One part is to be both the last wheel and the output shaft of a servo, at 6.1 N m. Heights are from the wheel's underside, in mm.

- Drive: pinion of 20 teeth, module 0.5, 20°, axis 17.5 away, teeth from 2.05 to 6.75. The wheel above it comes within 4.8 of our axis, from 6.75 to 9.55.
- Lower bearing 8 × 16 × 4, from 0 to 4; its outer ring turns with us. Upper bearing 8 × 12 × 3.5, from 9.95; its inner ring turns.
- Sensor: an acetal insert, 6.56 long, 3.6 wide and 3 high, its ends rounded to 2.28, sits on the axis from 4.3.
- Stop: a 2.5 pin at radius 10, in line with the insert's length, projects 3.5 above the wheel and takes 610 N.
- Horn: 15 teeth, 7.9 over tips, 6.6 at roots, 90° grooves, from 14.7 to 21.7, with an M3 screw.

A 24 mm horn pulls sideways with 254 N.

Making wheel and shaft from one bar of 16MnCr5 avoids a joint that would have to pass the full 6.1 N m. The centre distance gives 50 teeth, 26 mm over the tips. The wheel is 6.3 mm wide, enough to hold the lower bearing in a 15.99 mm recess inside the rim.

Above it, the neck is 9 mm across and passes the neighbouring wheel by 0.3 mm. It ends in the shoulder for the upper bearing, whose seat is 8.005 mm. Both bearing seats are ground in one holding so that they share an axis.

The teeth are hobbed and case-hardened. The spline keeps the core's hardness, because its M3 thread must not turn brittle. A hob would run far into the bearing seat, so the 15 V grooves are milled from the side and run out to points, which reach only about 1 mm into it.

The stop pin's hole is 4.5 mm deep and lies between the bearing recess and the tooth roots, with about 0.7 mm of steel left on either side. An oblong pocket keys the sensor's insert.

The model, in CadQuery:

```python
"""Output gear."""

import math
import cadquery as cq

HEIGHT = 57.4
BOTTOM_H, CASE_H, DECK_H = 5.5, 30, 5
SEAM = BOTTOM_H + CASE_H + DECK_H  # a joint of the housing: ROOF, FIRST_Z, OUTPUT_Z, GEAR_TOP and BOSS_Z count from it, the part itself from its wheel's underside
LEAD_IN = 0.3
ROOF = HEIGHT - SEAM
OUTPUT_WHEEL = (0.5, 50, 0)
PRESSURE_ANGLE, BACKLASH = 20, 0.035  # the backlash comes off each gear's teeth; it leaves room for the scatter of the moulded centres
END_PLAY, TOP_PLAY, GEAR_EDGE, ROOT_R = 0.05, 0.1, 0.15, 0.5  # with all play taken up and the gears tilted, 0.2 stays between wheels that overlap
FIRST_Z = 0.4
FIRST_PINION_W = 3.8
THIRD_PINION_W = 7.5
HUB_H = 0.2
OUTPUT_Z, OUTPUT_WHEEL_W = 2.2, 6.3
GEAR_TOP = FIRST_Z + FIRST_PINION_W + END_PLAY + THIRD_PINION_W
BOSS_Z = GEAR_TOP + HUB_H + 2 * TOP_PLAY  # underside of the top cover's bosses and of the upper bearing
BEARING_BORE = 8
LOWER_D = 16
LOWER_W = 4
LOWER_RELIEF_D = 13.6
RING_RELIEF_H = 0.3
GEAR_SEAT_D, SHAFT_SEAT_D = LOWER_D - 0.01, BEARING_BORE + 0.005  # the rings that turn are pressed on: N7 and k5
SPLINE_TEETH, SPLINE_D, SPLINE_ROOT_D = 15, 7.9, 6.6  # 15-tooth horn spline of giant-scale servos
SPLINE_PROUD, SPLINE_L, SPLINE_EDGE = 7, 7, 0.6
GROOVE_ANGLE, GROOVE_DEPTH, GROOVE_RUN_OUT = 90, (SPLINE_D - SPLINE_ROOT_D) / 2, 2  # straight flanks: a tooth is 0.4 thick at its tip, and half the pitch at 7.4 across
OUTPUT_L = ROOF + SPLINE_PROUD - OUTPUT_Z
NECK_D, NECK_TOP, SEAT_L = 9, BOSS_Z - OUTPUT_Z, 3.8
HORN_THREAD, HORN_DRILL, HORN_THREAD_L, HORN_DRILL_L = 3, 2.5, 8, 10  # M3 horn screw
STOP_PIN_R = 10
STOP_PIN_D = 2.5
STOP_PIN_DEPTH = 4.5
INSERT_L = 6.5
INSERT_W = 4.5
INSERT_H = 3
INSERT_Z = LOWER_W + RING_RELIEF_H
SIDES = (1, -1)


def rise(run, angle):
    return run * math.tan(math.radians(angle))


def tip_d(gear):
    module, teeth, shift = gear
    return module * (teeth + 2 + 2 * shift)


def turned(points, origin=(0, 0, 0)):
    """A turned piece from its half section, as (radius, z)."""
    return cq.Workplane("XZ", origin=origin).polyline(points).close().revolve(360, (0, 0, 0), (0, 1, 0))


def bore(z, sizes, x=0):
    """A stepped hole: sizes are (radius, depth) from the mouth at z; it runs down."""
    return turned([(0, 0), *[(r, -depth) for r, depth in sizes], (0, -sizes[-1][1])], (x, 0, z))


def led_in(d, depth, edge=LEAD_IN):
    return [(d / 2 + edge, 0), (d / 2, edge), (d / 2, depth)]


def root_d(gear):
    return tip_d(gear) - 4.5 * gear[0]


def tooth_gap(gear, width):
    """The gap between two involute teeth, on +x."""
    module, teeth, shift = gear
    angle = math.radians(PRESSURE_ANGLE)
    pitch_r = module * teeth / 2
    base_r, root_r, end_r = pitch_r * math.cos(angle), root_d(gear) / 2, tip_d(gear) / 2 + 0.1 * module
    foot_r = root_r + 0.25 * module
    thickness = module * (math.pi / 2 + 2 * shift * math.tan(angle)) - BACKLASH
    involute = lambda a: math.tan(a) - a
    half_gap = lambda r: math.pi / teeth - thickness / (2 * pitch_r) - involute(angle) + involute(math.acos(min(base_r / r, 1)))
    at = lambda r, side: (r * math.cos(half_gap(r)), side * r * math.sin(half_gap(r)))
    return (
        cq.Workplane("XY")
        .moveTo(*at(foot_r, -1))
        .threePointArc(at((foot_r + end_r) / 2, -1), at(end_r, -1))
        .lineTo(end_r + 0.1 * module, 0)
        .lineTo(*at(end_r, 1))
        .threePointArc(at((foot_r + end_r) / 2, 1), at(foot_r, 1))
        .threePointArc((root_r, 0), at(foot_r, -1))
        .close()
        .extrude(width)
        .val()
    )


def around(shape, count, start=0):
    """Copies of a shape, evenly spaced about the axis."""
    return cq.Workplane("XY").polarArray(0, start, 360, count).eachpoint(lambda loc: shape.moved(loc))


def rim(d, z0, z1, edge=GEAR_EDGE):
    return [(d / 2 - edge, z0), (d / 2, z0 + edge), (d / 2, z1 - edge), (d / 2 - edge, z1)]


def output_outside():
    """Wheel, neck, seat of the upper bearing and spline."""
    seat_top, spline_r, seat_r = NECK_TOP + SEAT_L, SPLINE_D / 2, SHAFT_SEAT_D / 2
    return [
        *rim(tip_d(OUTPUT_WHEEL), 0, OUTPUT_WHEEL_W), (NECK_D / 2, OUTPUT_WHEEL_W), (NECK_D / 2, NECK_TOP), (seat_r, NECK_TOP),
        (seat_r, seat_top), (spline_r, seat_top + LEAD_IN), (spline_r, OUTPUT_L - SPLINE_EDGE), (spline_r - SPLINE_EDGE, OUTPUT_L),
    ]


def output_recess():
    """Seat of the lower bearing, and relief for its inner ring."""
    return [*led_in(GEAR_SEAT_D, LOWER_W), (LOWER_RELIEF_D / 2, LOWER_W), (LOWER_RELIEF_D / 2, INSERT_Z), (0, INSERT_Z)]


def spline_groove():
    """One V groove, on +x; under the cover it runs out to a point."""
    foot, out = OUTPUT_L - SPLINE_L, GROOVE_DEPTH + 0.2
    points = [(SPLINE_ROOT_D / 2, 0), *[(SPLINE_ROOT_D / 2 + out, -side * rise(out, GROOVE_ANGLE / 2)) for side in SIDES]]
    vee = cq.Face.makeFromWires(cq.Wire.makePolygon([cq.Vector(x, y, foot) for x, y in points], close=True))
    way = cq.Vector(GROOVE_DEPTH, 0, -GROOVE_RUN_OUT)
    groove = cq.Solid.extrudeLinear(vee, cq.Vector(0, 0, SPLINE_L))
    return groove.fuse(cq.Solid.extrudeLinear(vee, way * 1.2))


gear = turned([*reversed(output_recess()), *output_outside(), (0, OUTPUT_L)])
gear = (
    gear.edges("%CIRCLE")
    .filter(lambda e: abs(e.radius() - NECK_D / 2) < 1e-3 and abs(e.Center().z - OUTPUT_WHEEL_W) < 1e-3)
    .fillet(ROOT_R)
)

# pocket of the drive insert
pocket = (
    cq.Workplane("XY", origin=(0, 0, INSERT_Z))
    .slot2D(INSERT_L, INSERT_W)
    .extrude(INSERT_H)
    .faces(">Z")
    .edges()
    .fillet(ROOT_R)
)
gear = gear.cut(pocket)
gear = (
    gear.edges(cq.selectors.BoxSelector((-INSERT_L, -INSERT_W, INSERT_Z - 0.1), (INSERT_L, INSERT_W, INSERT_Z + 0.1), boundingbox=True))
    .chamfer(LEAD_IN)
)

# a tooth points along +x
gear = gear.cut(around(tooth_gap(OUTPUT_WHEEL, OUTPUT_WHEEL_W), OUTPUT_WHEEL[1], 180 / OUTPUT_WHEEL[1]))
gear = gear.cut(around(spline_groove(), SPLINE_TEETH))

thread = led_in(HORN_THREAD, HORN_THREAD_L) + [(HORN_DRILL / 2, HORN_THREAD_L), (HORN_DRILL / 2, HORN_DRILL_L), (0.01, HORN_DRILL_L + rise(HORN_DRILL / 2, 20))]
gear = gear.cut(bore(OUTPUT_L, thread))
gear = gear.cut(bore(OUTPUT_WHEEL_W, led_in(STOP_PIN_D, STOP_PIN_DEPTH, 0.2), -STOP_PIN_R))

result = gear
```
